The hand lever of a bench shear turns on this part through 112 degrees. Datum is the frame plate's face, against which the lever lies.

- Frame plate: 23.5 mm thick, hole 17 H7, free access from behind.
- Lever: 12.5 mm thick, with a lined bush of 20 mm bore and 12 mm length.
- Disc spring on the lever's outer face: 40 mm outside, 20.4 bore, 2.25 thick, free cone height 0.9. It must stay squeezed by 0.55 mm, whatever the tightening, because it brakes the lever.

The lever pushes sideways with up to 19 kN at the middle of its thickness. The part must not turn or work loose, and must come out with hand tools. Greased bush, dusty workshop. Quantity: 2,000 a year.

The squeeze must not depend on the fitter, so a shoulder sets it. The 20 mm journal is 12.5 + 2.25 + 0.9 - 0.55 = 15.1 mm long and is drawn hard against the frame plate.

Behind it, a 17 mm shank fills the plate's hole. It is 22.5 mm long, 1 mm short of the plate, so an M16 nut and washer clamp on the plate and not on the shank. The nut is tightened to 60 N m with thread lock, which keeps it from working loose. With 19 kN acting 6.25 mm from the face, the shank sees about 250 MPa in bending, before the nut's tension. I use 42CrMo4 bar, quenched and tempered to a yield of 750 MPa. The bolt is turned and blackened.

Both fitted steps are 0.05 mm under their holes. The thread starts after a 3 mm relief.

The head is 28 mm wide, to cover the disc spring's inner rim, and 6 mm high. A 10 mm hexagon socket holds the bolt while the nut is tightened. A deeper pilot hole gives the broach's chips room.

CAD program (CadQuery, mm):

```python
"""Pivot bolt. The head's underside is z = 0 and the thread points down; the frame plate's face is at z = -15.1."""

import math

import cadquery as cq

CHEEK_PLATE = 25
SKIM = 1.5  # milled off the face of the frame plate, the cheek, after welding
BLADE_T = 12.5
PLAY = 0.05
JOURNAL_D, BLADE_JOURNAL_D = 20, 25
CRANK_SEAT_D = 17
DISC_SPRINGS = {JOURNAL_D: (40, 20.4, 2.25, 0.9), BLADE_JOURNAL_D: (50, 25.4, 3, 1.1)}  # DIN 2093 A: outside, bore, thickness, free cone
SQUEEZE = 0.55  # gives 5.4 kN on the lever; the 25 mm journal and its spring belong to another bolt
PIVOT_HEAD_D = 28
PIVOT_HEAD_H = 6
SOCKET_AF, SOCKET_L, PILOT_D, PILOT_L = 10, 6, 10.2, 9  # for a hexagon key in the round head
STUD_THREAD = (16, 2, 22, 13)
RELIEF_W, LEAD_IN = 3, 0.3
CHAMFER, THREAD_CHAMFER = 0.5, 1.5
CHEEK_T = CHEEK_PLATE - SKIM
JOURNAL_L = {d: BLADE_T + thickness + cone - SQUEEZE for d, (_, _, thickness, cone) in DISC_SPRINGS.items()}
SEAT_L = CHEEK_T - 1
PIVOT_FITS = [(JOURNAL_D - PLAY, JOURNAL_L[JOURNAL_D]), (CRANK_SEAT_D - PLAY, SEAT_L)]


def shank(fits, thread):
    """Fitted steps, a relief and a thread, downward from z = 0."""
    size, _, length, relief_d = thread
    z = 0
    piece = cq.Workplane("XY")
    for d, step in fits:
        piece = (
            piece.copyWorkplane(cq.Workplane("XY", origin=(0, 0, z)))
            .circle(d / 2)
            .extrude(-step)
            .faces("<Z")
            .edges()
            .chamfer(LEAD_IN)
        )
        z -= step
    return (
        piece.copyWorkplane(cq.Workplane("XY", origin=(0, 0, z)))
        .circle(relief_d / 2)
        .extrude(-RELIEF_W)
        .copyWorkplane(cq.Workplane("XY", origin=(0, 0, z - RELIEF_W)))
        .circle(size / 2)
        .extrude(-(length - RELIEF_W))
        .faces("<Z")
        .edges()
        .chamfer(THREAD_CHAMFER)
    )


socket_r = SOCKET_AF / 2 / math.cos(math.pi / 6)
socket_corners = [
    (socket_r * math.cos(i * math.pi / 3), socket_r * math.sin(i * math.pi / 3))
    for i in range(6)
]
socket = (
    cq.Workplane("XY", origin=(0, 0, PIVOT_HEAD_H))
    .polyline(socket_corners)
    .close()
    .extrude(-SOCKET_L)
)

bolt = (
    cq.Workplane("XY")
    .circle(PIVOT_HEAD_D / 2)
    .extrude(PIVOT_HEAD_H)
    .faces(">Z")
    .edges()
    .chamfer(CHAMFER)
    .union(shank(PIVOT_FITS, STUD_THREAD))
    .copyWorkplane(cq.Workplane("XY", origin=(0, 0, PIVOT_HEAD_H)))
    .circle(PILOT_D / 2)
    .cutBlind(-PILOT_L)
    .cut(socket)
)

result = bolt
```
